Across the bottom of each quadcopter arm stand two of these pieces, which hold the arm's side frames at their spacing and carry the plate on which the motor sits. Measure from the middle of the lower edge. The side frames are 2 mm plywood, centred 14 mm to each side, and each has a slot 4 mm deep from below whose small nodes grip a 2 mm sheet.

The motor plate is 2 mm thick with its top 5 mm above the datum. It ends in two tabs, 3.5 mm wide, from 7.4 to 10.9 mm on each side, which enter from one face. A landing pushes the plate up with 5 N, shared by four tabs on two pieces. Pupils assemble it by hand without glue, and 24,000 are needed a year.

Everything here meets at right angles in flat sheet, so this is 2 mm plywood, laser-cut. A bar 4 mm high fills the side frames' slots. At each end an ear rises to 8 mm and straddles the frame with its own 4 mm slot, so the frame cannot lean either way.

The motor plate pushes upward, so a notch in the bar alone would let the tabs lift out. I place the opening so that it runs 0.75 mm into the ear, which then closes over the tab's outer end. Each tab carries only 5/4 = 1.25 N.

That leaves a neck 2 mm wide between the opening and the ear's slot. Crush nodes in this slot would prise at the neck, so its walls are plain and 2.0 mm apart, and the side frame's nodes do the gripping. The opening sits 0.05 mm further out than the tabs, which makes them bear on the bar.

The model, in build123d:

```python
"""Motor tie."""

from build123d import *

PLY = 2  # measured on each batch of sheet; slots and notches follow it
SLOT = PLY + 0.1
NODE_GAP = PLY - 0.2  # between the crush nodes in a slot
NODE_AT, NODE_LONG = 1.4, 0.8  # from the slot's floor
LEAD_IN = 0.3
RIB_V = 14  # middle of each rib
KEEL_BOTTOM = -14
TIE_HALF, TIE_BAR, TIE_HIGH = 17.7, 4, 8
EAR_V, EAR_R = 10.2, 2.2
PAD_TOP = -9
PAD_GRIP = 0.05
TAB_V = (7.4, 10.9)  # the pad's tabs, inside the motor ties


def corners(sketch, *places):
    """The corners of a sketch that lie nearest to these places."""
    return [sketch.vertices().sort_by_distance((*p, 0))[0] for p in places]


def node(at):
    """A crush node on a slot's wall, from below to above at."""
    return [(wide / 2, at + along * NODE_LONG) for wide, along in ((SLOT, -1), (NODE_GAP, -0.5), (NODE_GAP, 0.5), (SLOT, 1))]


def lap_slot(deep, nodes=True):
    """A slot from y = 0 up to deep with a lead-in: a pair of nodes grips the sheet, or plain walls just take it."""
    wall = (SLOT if nodes else PLY) / 2
    half = [(wall + LEAD_IN, -1), (wall + LEAD_IN, 0), (wall, LEAD_IN), *node(deep - NODE_AT) * nodes, (wall, deep)]
    return half + [(-x, y) for x, y in reversed(half)]


def tie_half(nodes):
    """Half a tie: the bar, and an ear that straddles the rib."""
    with BuildSketch() as half:
        Polygon((0, 0), (TIE_HALF, 0), (TIE_HALF, TIE_HIGH), (EAR_V, TIE_HIGH), (EAR_V, TIE_BAR), (0, TIE_BAR), align=None)
        fillet(corners(half, (TIE_HALF, 0)), TIE_HALF - RIB_V - PLY / 2)
        fillet(corners(half, (TIE_HALF, TIE_HIGH), (EAR_V, TIE_HIGH)), EAR_R)
        with Locations(Location((RIB_V, TIE_HIGH), 180)):
            Polygon(*lap_slot(TIE_HIGH - TIE_BAR, nodes), align=None, mode=Mode.SUBTRACT)
    return half.sketch


half = tie_half(nodes=False)  # the keel's nodes grip it, so that nothing prises the ear over the pad's tab
with BuildPart() as tie:
    with BuildSketch():
        add(half)
        with Locations((sum(TAB_V) / 2 + PAD_GRIP, PAD_TOP - PLY / 2 - KEEL_BOTTOM)):  # takes a tab of the motor pad
            Rectangle(TAB_V[1] - TAB_V[0], PLY, mode=Mode.SUBTRACT)
        mirror(about=Plane.YZ)
    extrude(amount=PLY)

result = tie.part
```
